Fingers must be kept out of the belt drive on top of our drain machine. Design the cover; we need 2,000 a year.

Datum: the motor seat's top face is z = 0, x = 0 is under the motor shaft, and y runs forward. The shaft's axis is at z = 76. Its pulley, 32 mm in diameter, spans y = 36 to 65. The belt is 14 mm wide, centred on y = 55, and its spans spread to x = ±65 where they pass z = 0 on their way down. They run to the drum, whose axis is at z = -228. The drum is 336 mm across from y = 30, under the belt, and 351 mm from y = 72 forward, or 358 mm over its screw heads.

The motor is 146 mm across up to y = 14, then 144 mm over its cooling ribs up to y = 26, with a 44 mm boss up to y = 34. The seat reaches x = ±127 and y = 24, and has two 5.5 mm holes at x = ±97, y = 8.

The cover must lift straight off for a belt change. It gets splashed and knocked but carries no drive load.

A one-piece hood in injection-moulded ABS suits 2,000 a year and doesn't rust. The wall is 2.5 mm throughout, and 1.5° of draft lets it leave a mould parted at the open rim.

It is 244 mm wide at the seat and rises about 120 mm above it to a rounded ridge. Front and rear walls stand at y = 88 and 28 there. That leaves about 18 mm in front of the pulley, 15 mm behind the belt and more than 20 mm over it.

The rear wall has an arch open at the bottom, so the hood drops over the shaft from above. The arch clears the motor's boss by at least 5 mm. On each side of the motor a narrow step runs back to y = 16.

Two 3 mm ears reach back to the seat's holes. Each has a pair of tapered gussets up the rear wall, because a bare ear would bend at its root when the hood is knocked.

A hood that ends at the seat doesn't keep fingers out from below. The belt runs on to z = -142, where it meets the drum, and the 53 mm between such a rim and the drum lets a hand in to belt and pulley. So below the seat the hood spreads to x = ±185 inside, 5 mm clear of the drum's screw heads, and its sides go down to z = -258. The slot beside the drum is 20 mm wide there, and the line where belt and drum meet is 122 mm away. ISO 13857 asks for 120 mm.

The front wall ends on an arc 6 mm from the drum. The rear wall's arc is 169 mm about the drum's axis. It leaves 5 to 8 mm down to the axis, as the drum's rear edge is rounded. Where these slots are wider than 6 mm, the belt is over 20 mm away, as the same standard asks.

Below the seat the rear wall is open between x = ±110, or the hood couldn't lift off past the motor, nor leave its mould past the ears. The seat's front lip covers the opening but is only 44 mm deep, which leaves 16 mm over the drum and more to each side. The seat's designer is asked to weld a 4 mm steel plate under the lip, in line with it at y = 20 to 24 and as wide, x = ±127. Its lower edge is an arc of 164 mm about the drum's axis, so it hangs 6 mm behind the drum and passes it when the seat goes down. The hood mustn't be used without that plate.

Lifted 120 mm, the hood is clear of belt and drum and comes away forward. The cart's cord hooks are about 200 mm above its shoulders. The seat goes down 10 mm to free the belt, so the hood must come off first, or its front wall would strike the drum.

The part in CadQuery (millimetres):

```python
"""Belt guard."""

from math import cos, radians, tan
import cadquery as cq

M5_CLEAR = 5.5
GUARD_V, GUARD_HALF, GUARD_RIDGE, GUARD_SLOPE, GUARD_WALL = (28, 88), 122, 130, 35, 2.5
DRAFT = 1.5
EAR_X, EAR_V, EAR_T = 97, 8, 3
COWL_X, COWL_V = (73, 85), 16  # the guard steps back on each side of the motor
SKIRT_HALF, SKIRT_Z = 187.5, -258  # the rim, below the seat and beside the drum
DRUM_Z, REAR_R, FRONT_R = -228, 169, 181  # front and rear walls end on arcs about the drum's axis


def hood(inset, rear=GUARD_V[0]):
    """The guard's outer body, or its room."""
    slope, lean = radians(GUARD_SLOPE), tan(radians(DRAFT))
    foot, ridge = GUARD_HALF - inset, GUARD_RIDGE - inset / cos(slope)
    skirt = SKIRT_HALF - inset + SKIRT_Z * lean  # like foot, where the wall's line passes z = 0
    shoulder = GUARD_HALF * tan(slope) - inset / cos(slope)  # like ridge, where the slope's line passes x = 0
    half = [(skirt - SKIRT_Z * lean, SKIRT_Z)]
    for wall, top in ((skirt, shoulder), (foot, shoulder), (foot, ridge)):
        z = (top - wall * tan(slope)) / (1 - lean * tan(slope))
        half.append((wall - z * lean, z))
    back, front = rear + inset, GUARD_V[1] - inset
    gable = (
        cq.Workplane("XZ")
        .polyline([*half, (0, ridge), *[(-x, z) for x, z in half[::-1]]])
        .close()
        .extrude(-2 * GUARD_V[1])
        .edges("|Y").edges(">>Z[2]").fillet(10 + inset)  # the hollow at the seat
        .edges("|Y").edges(">>Z[1]").fillet(25 - inset)
        .edges("|Y").edges(">>Z[-2]").fillet(25 - inset)
        .edges("|Y").edges(">Z").fillet(45 - inset)
    )
    side = (
        cq.Workplane("YZ")
        .polyline([
            (back + SKIRT_Z * lean, SKIRT_Z),
            (front - SKIRT_Z * lean, SKIRT_Z),
            (front - GUARD_RIDGE * lean, GUARD_RIDGE),
            (back + GUARD_RIDGE * lean, GUARD_RIDGE),
        ])
        .close()
        .extrude(SKIRT_HALF + 10, both=True)
    )
    return gable.intersect(side).faces("<Y or >Y").edges("not <Z").fillet(4 - inset)


def cowl(inset):
    """The steps beside the motor, or their room, which is open toward it."""
    lean = tan(radians(DRAFT))
    inner, outer = COWL_X[0] - inset, COWL_X[1] - inset
    return (
        cq.Workplane("XZ")
        .polyline([(inner, 0), (outer, 0), (outer - 90 * lean, 90), (inner + 90 * lean, 90)])
        .close()
        .extrude(-GUARD_V[0] - 10)
        .mirror("YZ", union=True)
        .intersect(hood(inset, COWL_V))
    )


def guard_arch():
    """The opening in the rear wall, which drops over the motor's shaft."""
    return (
        cq.Workplane("XZ", origin=(0, GUARD_V[0] - 5, 0))
        .polyline([
            (-118, DRUM_Z),  # below the seat it clears motor, steps and ears, and the seat's lip and the plate under it close it
            (118, DRUM_Z),
            (110, 0),
            (76, 0),
            (30, 32),
            (26, 104),
            (-26, 104),
            (-30, 32),
            (-76, 0),
            (-110, 0),
        ])
        .close()
        .extrude(-20)
        .edges("|Y").edges(">Z").fillet(22)
    )


def drum_arch(wall, r):
    """The opening over the drum in the front or rear wall, which doesn't close in below the axis, so the guard lifts off."""
    return (
        cq.Workplane("XZ", origin=(0, wall - 20, DRUM_Z))
        .moveTo(-r, 0)
        .threePointArc((0, r), (r, 0))
        .lineTo(r + 2, -50)
        .lineTo(-r - 2, -50)
        .close()
        .extrude(-40)
    )


guard = hood(0).union(cowl(0))
for x in (-EAR_X, EAR_X):
    ear = (
        cq.Workplane("XY", origin=(x, (EAR_V + GUARD_V[0] - 6) / 2, 0))
        .rect(22, GUARD_V[0] - EAR_V + 10)
        .extrude(EAR_T)
        .edges("|Z").fillet(2)
        .faces(">Z").workplane(origin=(x, EAR_V, EAR_T))
        .hole(M5_CLEAR)
    )
    guard = guard.union(ear)
    for side in (-9, 9):
        gusset = (
            cq.Workplane("XY", origin=(x + side, GUARD_V[0] + 2 - 22 / 2, EAR_T))
            .rect(2.4, 22)
            .workplane(offset=42 - EAR_T)
            .center(0, (22 - 2) / 2)
            .rect(1.4, 2)
            .loft()
        )
        guard = guard.union(gusset)

guard = guard.cut(hood(GUARD_WALL)).cut(cowl(GUARD_WALL)).cut(guard_arch())
result = guard.cut(drum_arch(GUARD_V[0], REAR_R)).cut(drum_arch(GUARD_V[1], FRONT_R))
```
